This is the main deck of a small quadcopter. The rest of the body is built up on it. Datum: centre of the four rotors, x left, y rearward, in mm.

- Spacers stand on it at (±15.7, −85.5), (±12, ±36) and (±9.5, 98), held by M3 screws from below.
- Four arm roots lie under it. Their M3 bolts come up at (±18.6, ±27), where no spanner reaches the top.
- Control boards sit on four upright M3 screws, on a 30.5 square at the centre.
- A video transmitter with M3 threads sits on a 30.5 square centred at y = 65.3, screwed from below.
- Allow for smaller boards on 20 squares: M3 at the centre, M2 at the rear.
- Two camera plates, 2.5 thick and 19.4 apart, have tabs at y −97.2 to −90.3 and −74.1 to −67.2.
- Each arm root pushes up near the plate's edge with up to 300 N.
- 1,000 a year.

The neighbours lie flat above and below or pass straight through, so this is a flat plate, routed from 3 mm phenolic laminate.

The arm bolts and board screws need threads that stay put. Those eight holes are 5 mm, for knurled M3 press nuts; the other M3 holes are 3.2 mm clearance. The outline widens to 24 mm from the centreline at the arm roots, where the load is, and narrows between.

The camera tabs get slots 2.7 × 7.1 mm, which is 0.2 mm of play. A round cutter cannot leave a square corner, so each slot corner has a 1 mm radius relief and the tabs seat fully.

Two weak points remain. Ahead of each front slot the web is only 0.6 mm. Phenolic is also soft for the 300 N at the arm roots; a flying aircraft needs this outline in carbon plate.

The part in FreeCAD (millimetres):

```python
"""Lower plate."""

import math
import FreeCAD as App
import Part
from FreeCAD import Vector

DECK_T = 3
SIDE_T = 2.5
M3_CLEAR = 3.2
M2_CLEAR = 2.2
NUT_SEAT = 5
NOSE_POST, MID_POST, TAIL_POST, ROOT_BOLT = (15.7, -85.5), (12, 36), (9.5, 98), (18.6, 27)
STACK, SMALL_STACK = 30.5, 20  # the standard 30.5 and 20 mm board patterns
TAIL_BAY_Y = 65.3
CAMERA_BAY, TAB_PLAY = 19.4, 0.2
LOWER_TABS = [(-74.1, -67.2), (-97.2, -90.3)]
RELIEF_R, RELIEF_IN = 1, 0.55  # cutter relief in the corners of the slots
LOWER_PLATE = [(0, -97.7, 5), (8, -96.5, 2), (11, -100.6, 2.2), (18.2, -93.5, 16), (20.8, -83.8, 7), (16.3, -78.5, 2), (18, -44, 3),
               (24.7, -29.3, 3), (20, -18, 3), (20, -13, 2), (17, -9.5, 2), (17, 9.5, 2), (20, 13, 2), (20, 18, 3), (24.7, 29.3, 3),
               (18.5, 42.5, 3), (18.5, 52, 2), (14.1, 58.3, 2), (13.3, 74, 2), (18.7, 80, 2), (18.1, 84.8, 2), (14.9, 87.5, 2),
               (13, 104.2, 2), (7.6, 105, 2), (4.8, 102.7, 2), (0, 102.2, 5)]


def outline(corners):
    """A face within corners (x, y) or (x, y, radius)."""
    points, runs = [Vector(c[0], c[1], 0) for c in corners], []
    for k, p in enumerate(points):
        radius = corners[k][2] if len(corners[k]) > 2 else 0
        a, b = (points[k - 1] - p).normalize(), (points[(k + 1) % len(points)] - p).normalize()
        half = a.getAngle(b) / 2
        leg = radius / math.tan(half)
        runs.append((p + a * leg, p + (a + b).normalize() * (radius / math.sin(half) - radius), p + b * leg) if leg > 1e-6 else (p,))
    edges = []
    for run, following in zip(runs, runs[1:] + runs[:1]):
        if len(run) == 3:
            edges.append(Part.Arc(*run).toShape())
        edges.append(Part.LineSegment(run[-1], following[0]).toShape())
    return Part.Face(Part.Wire(edges))


def both_sides(half):
    """The corners of a +x half, and those of its mirror image."""
    return half + [(-x, *rest) for x, *rest in reversed(half) if x]


def pair(x, y):
    return [(x, y), (-x, y)]


def four(x, y):
    return pair(x, y) + pair(x, -y)


def square(pitch, y=0):
    return [(a, y + b) for a, b in four(pitch / 2, pitch / 2)]


def tab_slots(spans):
    """Slots for the camera plates' tabs, with a relief at each corner."""
    slots = []
    for y0, y1 in spans:
        width, length = SIDE_T + TAB_PLAY, y1 - y0 + TAB_PLAY
        u, v = width / 2 - RELIEF_IN, length / 2 - RELIEF_IN  # centre of a relief
        diagonal = RELIEF_R / math.sqrt(2)
        side = v - math.sqrt(RELIEF_R**2 - RELIEF_IN**2)  # where a relief leaves the slot's side
        end = v + math.sqrt(RELIEF_R**2 - u**2)  # the two reliefs of an end meet on the centre line
        for x, y in pair((CAMERA_BAY + SIDE_T) / 2, (y0 + y1) / 2):
            def at(dx, dy):
                return Vector(x + dx, y + dy, 0)

            edges = [
                Part.LineSegment(at(width / 2, -side), at(width / 2, side)),
                Part.Arc(at(width / 2, side), at(u + diagonal, v + diagonal), at(0, end)),
                Part.Arc(at(0, end), at(-u - diagonal, v + diagonal), at(-width / 2, side)),
                Part.LineSegment(at(-width / 2, side), at(-width / 2, -side)),
                Part.Arc(at(-width / 2, -side), at(-u - diagonal, -v - diagonal), at(0, -end)),
                Part.Arc(at(0, -end), at(u + diagonal, -v - diagonal), at(width / 2, -side)),
            ]
            face = Part.Face(Part.Wire([e.toShape() for e in edges]))
            slots.append(face.extrude(Vector(0, 0, DECK_T)))
    return slots


def holes(diameter, places):
    return [Part.makeCylinder(diameter / 2, DECK_T, Vector(x, y, 0)) for x, y in places]


POSTS = pair(*NOSE_POST) + four(*MID_POST) + pair(*TAIL_POST)

plate = outline(both_sides(LOWER_PLATE)).extrude(Vector(0, 0, DECK_T))
plate = plate.cut(tab_slots(LOWER_TABS))
plate = plate.cut(
    holes(M3_CLEAR, POSTS + square(STACK, TAIL_BAY_Y) + square(SMALL_STACK))
    + holes(NUT_SEAT, four(*ROOT_BOLT) + square(STACK))
    + holes(M2_CLEAR, square(SMALL_STACK, TAIL_BAY_Y))
)

result = plate
Part.show(result)
```
